Mains, load and solar cables enter our indoor inverter at this end panel and are connected with the case shut; 3,000 a year. Take x from the case's middle, rightward seen from inside, z from the wall.

- Case: floor at z 19, M4 nuts at x ±112; cover inside at x ±127, z 206, shoulders 199, M4 screws at x ±76 on top, z 78 at the sides. All 13.5 mm behind the outer face.
- Wiring bay behind: 144 wide, z 26 to 134. Its terminal block, 132 wide, z 95 to 129, goes in from outside. Its lid, 182 x 84 round z 97, screws through to the bay with M4 at x ±83.
- M20 glands: x -39, 0 and 39, z 39.
- M12 protectors: x -100 and -65, z 154. Rocker: 13 wide, 19.2 high, at (-82.5, 184).
- Air outlet: 2,800 mm², finger-safe.

Fittings: 1 kg, tripled in vans.

An installer must reach the terminals without opening the case, so the panel has its own window behind a lid. I make it from 1.2 mm DC01, punched, folded and powder coated.

- *Window.* It is 138 x 74 mm. The 132 mm block passes with 3 mm at each end, and the lid still laps the steel by 22 mm at the sides and 5 mm above and below.
- *Glands.* Their 20.3 mm holes lie below the window, in the panel itself. The lid therefore comes off without disturbing a cable.
- *Air.* Holes of 5 mm fill the areas that bay and switches leave free: 17 x 6 above the bay and 3 x 7 on either side. That makes 144 × 19.6 = 2,830 mm².
- *Edges.* Four flanges, 21.5 mm deep, stiffen the sheet and reach 8 mm past the case screws. Top and sides take pressed-in nuts; the foot has clearance holes.
- *Protectors.* Holes of 12.4 mm leave their necks 0.2 mm all round.

The part in build123d (millimetres):

```python
"""AC panel."""

from build123d import *

CASE_W, CASE_L = 256, 518
FLOOR_Z, SHOULDER_Z, TOP_Z = 19, 200, 207
BAND_W, BAND_STEP = 178, TOP_Z - SHOULDER_Z  # raised band, its flanks at 45 degrees
COVER_T = 1.0
PANEL_T = 1.2
SEAM = 0.2
CLEAR = {3: 3.4, 4: 4.5, 5: 5.5, 6: 6.6, 8: 8.5, 10: 11}  # clearance hole by thread
COVER_SCREW_YS, TOP_SCREW_X, SIDE_SCREW_Z = (8.5, 504), 76, 78
PANEL_SET_BACK = 0.5
AC_Y = CASE_L - PANEL_SET_BACK
FLANGE_PAST_SCREW = 8
FLOOR_SCREW_XS = (-112, 112)  # driven from inside, into the floor's nuts
OUTLET_D, OUTLET_PITCH, OUTLETS = 5, 8.5, [((35, 168), (17, 6)), ((-108, 58), (3, 7)), ((108, 58), (3, 7))]  # fields by middle and count
PROTECTOR_XS, PROTECTOR_Z, PROTECTOR_NECK = (-100, -65), 154, 12  # input, output
ROCKER_AT = (-82.5, 184)
BAY_W = 144
BAY_SCREWS_APART = 166
BAY_WINDOW = (BAY_W - 6, 74)
LID_Z = 97
GLAND_HOLE, GLAND_PITCH, GLAND_Z = 20.3, 39, 39  # gland hole M20, below the lid: the jackets end in the glands, and only single cores turn up to the block
ROCKER_CUT = (19.2, 13)
CLINCH = {4: (5.4, 7.9), 5: (6.4, 8.7)}  # shank, body


def grid(centre, pitch_x, pitch_y, count_x, count_y):
    """The points of a rectangular pattern about its centre."""
    return [(centre[0] + (i - (count_x - 1) / 2) * pitch_x, centre[1] + (j - (count_y - 1) / 2) * pitch_y) for i in range(count_x) for j in range(count_y)]


GLANDS = grid((0, GLAND_Z), GLAND_PITCH, 0, 3, 1)


def folded(points, thickness, radii=()):
    """The section of bent sheet whose middle plane runs through the points; the inside radii are its thickness, if not given."""
    with BuildSketch() as section:
        with BuildLine():
            FilletPolyline(*points, radius=[r + thickness / 2 for r in radii] or 1.5 * thickness)
        trace(line_width=thickness)
    return section.sketch


def symmetric(half):
    """A run of points and its mirror image about x = 0, from left to right."""
    return [(-x, z) for x, z in reversed(half)] + half


INSIDE_X, INSIDE_Z = CASE_W / 2 - COVER_T, TOP_Z - COVER_T
PANEL_BEND = 2 * PANEL_T  # from a flange's outer face to where the web is flat
PANEL_SHOULDER_Z, PANEL_FLANK_X = SHOULDER_Z - COVER_T - SEAM, BAND_W / 2 + BAND_STEP - 0.5
PANEL_TOP_X = PANEL_FLANK_X - (INSIDE_Z - PANEL_BEND - PANEL_SHOULDER_Z)
PANEL_WEB = symmetric([(PANEL_TOP_X, INSIDE_Z - PANEL_BEND), (PANEL_FLANK_X, PANEL_SHOULDER_Z), (INSIDE_X - PANEL_BEND, PANEL_SHOULDER_Z), (INSIDE_X - PANEL_BEND, FLOOR_Z + PANEL_BEND)])
TOP_FLANGE_W, FOOT_FLANGE_W = BAND_W - 3, 2 * (INSIDE_X - PANEL_BEND - 1)
SIDE_FLANGE_ZS = (FLOOR_Z + PANEL_BEND + 1, PANEL_SHOULDER_Z - 1)


def end_panel(screw):
    """A blank end panel, its outer face on z = 0 and y up, with four flanges whose screws lie so far behind that face."""
    half, back = PANEL_T / 2, screw + FLANGE_PAST_SCREW
    with BuildPart() as panel:
        with BuildSketch():
            Polygon(*reversed(PANEL_WEB), align=None)
        extrude(amount=-PANEL_T)
        for edge, inward, width in ((INSIDE_Z, -1, TOP_FLANGE_W), (FLOOR_Z, 1, FOOT_FLANGE_W)):
            line = [(edge + inward * 2 * PANEL_BEND, -half), (edge + inward * half, -half), (edge + inward * half, -back)]
            extrude(Plane.YZ * folded(line, PANEL_T), amount=width / 2, both=True)
        line = symmetric([(INSIDE_X - half, -half), (INSIDE_X - half, -back)])
        extrude(Plane.XZ.offset(-SIDE_FLANGE_ZS[0]) * folded(line, PANEL_T), amount=SIDE_FLANGE_ZS[1] - SIDE_FLANGE_ZS[0], dir=(0, 1, 0))
        with Locations(*[(x, FLOOR_Z, -screw) for x in FLOOR_SCREW_XS]):
            Cylinder(CLEAR[4] / 2, 3 * PANEL_T, rotation=(90, 0, 0), mode=Mode.SUBTRACT)
        with Locations(*[(side * TOP_SCREW_X, INSIDE_Z, -screw) for side in (-1, 1)]):
            Cylinder(CLINCH[4][0] / 2, 3 * PANEL_T, rotation=(90, 0, 0), mode=Mode.SUBTRACT)
        with Locations((0, SIDE_SCREW_Z, -screw)):
            Cylinder(CLINCH[4][0] / 2, CASE_W, rotation=(0, 90, 0), mode=Mode.SUBTRACT)
    return panel.part


with BuildPart() as panel:
    add(end_panel(AC_Y - COVER_SCREW_YS[1]))
    with BuildSketch(Plane((0, 0, 0), x_dir=(-1, 0, 0), z_dir=(0, 0, -1))):  # as seen from inside the case
        with Locations((0, LID_Z)):
            Rectangle(*BAY_WINDOW)
            with GridLocations(BAY_SCREWS_APART, 0, 2, 1):
                Circle(CLEAR[4] / 2)
        with Locations(*GLANDS):
            Circle(GLAND_HOLE / 2)
        with Locations(*[hole for at, count in OUTLETS for hole in grid(at, OUTLET_PITCH, OUTLET_PITCH, *count)]):
            Circle(OUTLET_D / 2)
        with Locations(*[(x, PROTECTOR_Z) for x in PROTECTOR_XS]):
            Circle(PROTECTOR_NECK / 2 + SEAM)
        with Locations(ROCKER_AT):
            Rectangle(*ROCKER_CUT, rotation=90)
    extrude(amount=PANEL_T, mode=Mode.SUBTRACT)

result = panel.part
```
